Inside a motor's body, one part must hold the rear bearing and the angle sensor. Zero is its rear face, forward is plus, and angles run anticlockwise from the front.

- Body: 74 mm chamber, then a 70 H7 bore from a shoulder at 5 mm. M5 threads on an 84 mm circle at 45, 135, 228 and 315°, in 11 mm wide channels.
- Bearing 28 x 8 from 20 mm, 66 N radially. A 100 N wave washer, 22 to 27.6 mm across, pushes it from 18 mm.
- Sensor 37 x 16 from -2 mm, within 0.05 mm of the axis. M3 screws on 44 mm at 30, 150, 270°.
- Laced end turns from 18.8 mm, 42.2 mm inside.
- Sockets, up to 14.6 x 7.4 mm, pass at 0°, radius 28.3 mm, and at 240 and 300°, radius 27.5 mm. Their bracket: M3 on 60 mm at 210, 330°.
- At radius 27.5 mm: M4 earth screw at 120°, cable tie at 180°.

Yearly need: 1,500.

Bearing and sensor share one casting, so their alignment depends on turning and not on a joint between them. A356 from a gravity die suits 1,500 a year.

The register, 69.99 mm across, and the bearing seat are turned first. The sensor's 37.04 mm seat is then bored with the part held on that register, for the 0.05 mm.

The boss narrows from 42 to 36 mm and runs into the end turns with 3.1 mm of air round it, and about 2 mm at the taper, which saves length. A 3 mm wall between sensor and bearing backs the wave washer. The web is 5 mm thick, with six 7 mm ribs that rise to 10 mm.

Four ears, 10.4 mm wide, reach the M5 screws. The one at 228° is out of step, so the part goes in one way only. Three openings pass the sockets and their leads, and two 3.3 mm holes take the tie. The casting stays bare, so the earth screw finds metal.

The part in FreeCAD (millimetres):

```python
"""Carrier."""

import FreeCAD as App
import Part
from FreeCAD import Vector
from math import asin, cos, degrees, hypot, radians, sin, tan

PITCH = {3: 0.5, 4: 0.7, 5: 0.8, 8: 1, 16: 1.5, 20: 1.5}
CLEARANCE = {3: 3.4, 4: 4.5, 5: 5.5}
LEAD_IN = 0.5
CARRIER_SEAT_D = 70
CARRIER_PCD = 84
EAR_ANGLES = (45, 135, 228, 315)  # one ear is out of step, so the carrier goes in one way only
FIT_PLAY = 0.01  # off the diameter of a register: the middle of h6, in an H7 bore
RIBS, DRAFT = 6, 3
POCKET_CORNER_R, POCKET_FLOOR_R = 3, 1
CARRIER_RIB, CARRIER_POCKET_R = 7, (22.5, 32.5)
REAR_BEARING = (12, 28, 8, 17.1, 17.6)
REAR_SEAT_D = REAR_BEARING[1] + 0.01
CARRIER_D, CARRIER_T, CARRIER_RING_L = 73.4, 5, 5
EAR_W = 10.4
RESOLVER_BOSS_D, REAR_BOSS_D, CARRIER_L = 42, 36, 29.5
CARRIER_WALL = (15, 18)
CARRIER_HOLE_D = 21
WEB_PCD = 55
EARTH_ANGLE = 120
PASSAGE_R, PASSAGE_ROOM, PASSAGE_CORNER_R = 32, 2, 2.2  # behind each socket: outer edge, room at its ends
CLAMP_PCD, CLAMP_ANGLES, CLAMP_THREAD = 44, (30, 150, 270), 5.5
RESOLVER_D = 37
RESOLVER_L = 16
RESOLVER_PROUD, RESOLVER_PLAY = 2, 0.04
BRACKET_PCD, BRACKET_ANGLES, BRACKET_THREAD = 60, (210, 330), 5.8
POWER_SOCKET = dict(angle=240, radius=27.5, poles=3, pitch=4.2, width=14.6, depth=7.4, below=9, above=10, plug=8, from_front=True)
THERMOSTAT_SOCKET = dict(angle=300, radius=27.5, poles=2, pitch=3, width=8.6, depth=6.4, below=5, above=10, plug=8, from_front=True)
SIGNAL_SOCKET = dict(angle=0, radius=28.3, poles=6, pitch=2, width=14.6, depth=6.4, below=5, above=10, plug=8, from_front=False)
SOCKETS = (POWER_SOCKET, THERMOSTAT_SOCKET, SIGNAL_SOCKET)
WINDOW_PLAY = 0.4
CATCH_H = 0.7
TIE_ANGLE, TIE_HOLE, TIE_SPAN = 180, 3.3, 5.9
ORIGIN, Z_AXIS = Vector(0, 0, 0), Vector(0, 0, 1)


def polar(radius, angle, z=0):
    return Vector(radius * cos(radians(angle)), radius * sin(radians(angle)), z)


def chamfered(corners):
    """A turned outline of (diameter, z); a third number chamfers that square corner."""
    sign = lambda v: (v > 0) - (v < 0)
    outline = []
    for k, (d, z, *size) in enumerate(corners):
        if size:
            for near in (corners[k - 1], corners[(k + 1) % len(corners)]):
                outline.append((d + 2 * size[0] * sign(near[0] - d), z + size[0] * sign(near[1] - z)))
        else:
            outline.append((d, z))
    return outline


def half_section(corners):
    """The face that is revolved about z."""
    points = [Vector(d / 2, 0, z) for d, z in chamfered(corners)]
    return Part.Face(Part.makePolygon(points + points[:1]))


def eared_circle(diameter, ear_w, thickness):
    """A circular plate with four ears round the carrier's screws."""
    ears = []
    for angle in EAR_ANGLES:
        arm = Part.makeBox(CARRIER_PCD / 2, ear_w, thickness, Vector(0, -ear_w / 2, 0))
        end = Part.makeCylinder(ear_w / 2, thickness, Vector(CARRIER_PCD / 2, 0, 0))
        ears.append(arm.fuse(end).removeSplitter().rotated(ORIGIN, Z_AXIS, angle))
    plate = Part.makeCylinder(diameter / 2, thickness).multiFuse(ears).removeSplitter()
    corners = []
    for e in plate.Edges:
        c = e.CenterOfMass
        if abs(c.z - thickness / 2) < 0.01 and abs(hypot(c.x, c.y) - diameter / 2) < 0.01 and min(abs(c.x), abs(c.y)) > 1:
            corners.append(e)
    return plate.makeFillet(3.5, corners)


def drill_depth(size, thread_depth):
    return thread_depth + 2 * PITCH[size]


def tapped_hole(size, depth, position):
    """A blind tapped hole, upwards from its position."""
    sink = Part.makeCone(size / 2 + 0.2, size / 2, 0.2, position)
    thread = Part.makeCylinder(size / 2, depth, position)
    drill = Part.makeCylinder((size - PITCH[size]) / 2, drill_depth(size, depth), position)
    return thread.multiFuse([sink, drill]).removeSplitter()


def pocket_outline(rib, radii, inset, z):
    """The room between two ribs of an end shield."""
    corner_r = POCKET_CORNER_R - inset
    side = 180 / RIBS
    # The centres of the corner arcs
    inner_r, outer_r = radii[0] + POCKET_CORNER_R, radii[1] - POCKET_CORNER_R
    inner_a = side - degrees(asin((rib / 2 + POCKET_CORNER_R) / inner_r))
    outer_a = side - degrees(asin((rib / 2 + POCKET_CORNER_R) / outer_r))
    middle = Vector(0, 0, z)
    arcs = [  # centre, radius, start angle, end angle
        (middle, radii[1] - inset, -outer_a, outer_a),
        (polar(outer_r, outer_a, z), corner_r, outer_a, side + 90),
        (polar(inner_r, inner_a, z), corner_r, side + 90, inner_a + 180),
        (middle, radii[0] + inset, inner_a, -inner_a),
        (polar(inner_r, -inner_a, z), corner_r, 180 - inner_a, 270 - side),
        (polar(outer_r, -outer_a, z), corner_r, 270 - side, 360 - outer_a)]
    edges = []
    last = None
    for k, (centre, radius, start, end) in enumerate(arcs):
        first = centre + polar(radius, start)
        if k in (2, 5):  # the straight sides, along the ribs
            edges.append(Part.LineSegment(last, first).toShape())
        last = centre + polar(radius, end)
        edges.append(Part.Arc(first, centre + polar(radius, (start + end) / 2), last).toShape())
    return Part.Wire(edges)


def cast_pocket(rib, radii, depth, over=0.5):
    """A drafted pocket from z = 0 down; it starts a little over its mouth."""
    slope = tan(radians(DRAFT))
    pocket = Part.makeLoft([pocket_outline(rib, radii, -over * slope, over), pocket_outline(rib, radii, depth * slope, -depth)], True, True)
    return pocket.makeFillet(POCKET_FLOOR_R, [e for e in pocket.Edges if abs(e.CenterOfMass.z + depth) < 0.01])


CARRIER_RING_END = CARRIER_T + CARRIER_RING_L
RESOLVER_DEPTH = RESOLVER_L - RESOLVER_PROUD
RESOLVER_SEAT_D = RESOLVER_D + RESOLVER_PLAY
TIE_RADII = [(WEB_PCD + side * TIE_SPAN) / 2 for side in (-1, 1)]
CARRIER_OUTSIDE = [
    (CARRIER_SEAT_D - FIT_PLAY, CARRIER_T), (CARRIER_SEAT_D - FIT_PLAY, CARRIER_RING_END, LEAD_IN),
    (RESOLVER_BOSS_D, CARRIER_RING_END), (RESOLVER_BOSS_D, CARRIER_WALL[1] - 1),
    (REAR_BOSS_D, CARRIER_WALL[1] + 2), (REAR_BOSS_D, CARRIER_L, LEAD_IN)]
CARRIER_BORE = [
    (RESOLVER_SEAT_D + 2 * LEAD_IN, 0), (RESOLVER_SEAT_D, LEAD_IN), (RESOLVER_SEAT_D, RESOLVER_DEPTH),
    (RESOLVER_D - 4, RESOLVER_DEPTH), (RESOLVER_D - 4, CARRIER_WALL[0]), (CARRIER_HOLE_D, CARRIER_WALL[0]),
    (CARRIER_HOLE_D, CARRIER_WALL[1]), (REAR_SEAT_D, CARRIER_WALL[1]), (REAR_SEAT_D, CARRIER_L - 1), (REAR_SEAT_D + 1, CARRIER_L)]


def passage(s):
    """The opening in the carrier behind a socket; the resolver's is deeper, for the turn of its leads."""
    inner = s["radius"] - s["depth"] / 2 - CATCH_H - WINDOW_PLAY if s["from_front"] else RESOLVER_BOSS_D / 2 + 0.2
    width = s["width"] + 2 * PASSAGE_ROOM
    opening = Part.makeBox(PASSAGE_R - inner, width, CARRIER_RING_END, Vector(inner, -width / 2, 0))
    corners = [e for e in opening.Edges if abs(e.CenterOfMass.z - CARRIER_RING_END / 2) < 0.01]
    return opening.makeFillet(PASSAGE_CORNER_R, corners).rotated(ORIGIN, Z_AXIS, s["angle"])


carrier = eared_circle(CARRIER_D, EAR_W, CARRIER_T)
outside = half_section([(0, CARRIER_T), *CARRIER_OUTSIDE, (0, CARRIER_L)]).revolve(ORIGIN, Z_AXIS, 360)
carrier = carrier.fuse(outside).removeSplitter()
bore = half_section([(0, 0), *CARRIER_BORE, (0, CARRIER_L)]).revolve(ORIGIN, Z_AXIS, 360)
carrier = carrier.cut(bore)
pocket = cast_pocket(CARRIER_RIB, CARRIER_POCKET_R, CARRIER_RING_L).translated(Vector(0, 0, CARRIER_RING_END))
for k in range(RIBS):
    carrier = carrier.cut(pocket.rotated(ORIGIN, Z_AXIS, k * 360 / RIBS))
for angle in EAR_ANGLES:
    carrier = carrier.cut(Part.makeCylinder(CLEARANCE[5] / 2, CARRIER_T, polar(CARRIER_PCD / 2, angle)))
for s in SOCKETS:
    carrier = carrier.cut(passage(s))
# The power cores' tie passes through the web
for radius in TIE_RADII:
    carrier = carrier.cut(Part.makeCylinder(TIE_HOLE / 2, CARRIER_RING_END, polar(radius, TIE_ANGLE)))
# Threads for the bracket, the earth screw and the resolver's clamps
for angle in BRACKET_ANGLES:
    carrier = carrier.cut(tapped_hole(3, BRACKET_THREAD, polar(BRACKET_PCD / 2, angle)))
carrier = carrier.cut(Part.makeCylinder(4 / 2, CARRIER_RING_END, polar(WEB_PCD / 2, EARTH_ANGLE)))
for angle in CLAMP_ANGLES:
    carrier = carrier.cut(tapped_hole(3, CLAMP_THREAD, polar(CLAMP_PCD / 2, angle)))

result = carrier.removeSplitter()
Part.show(result)
```
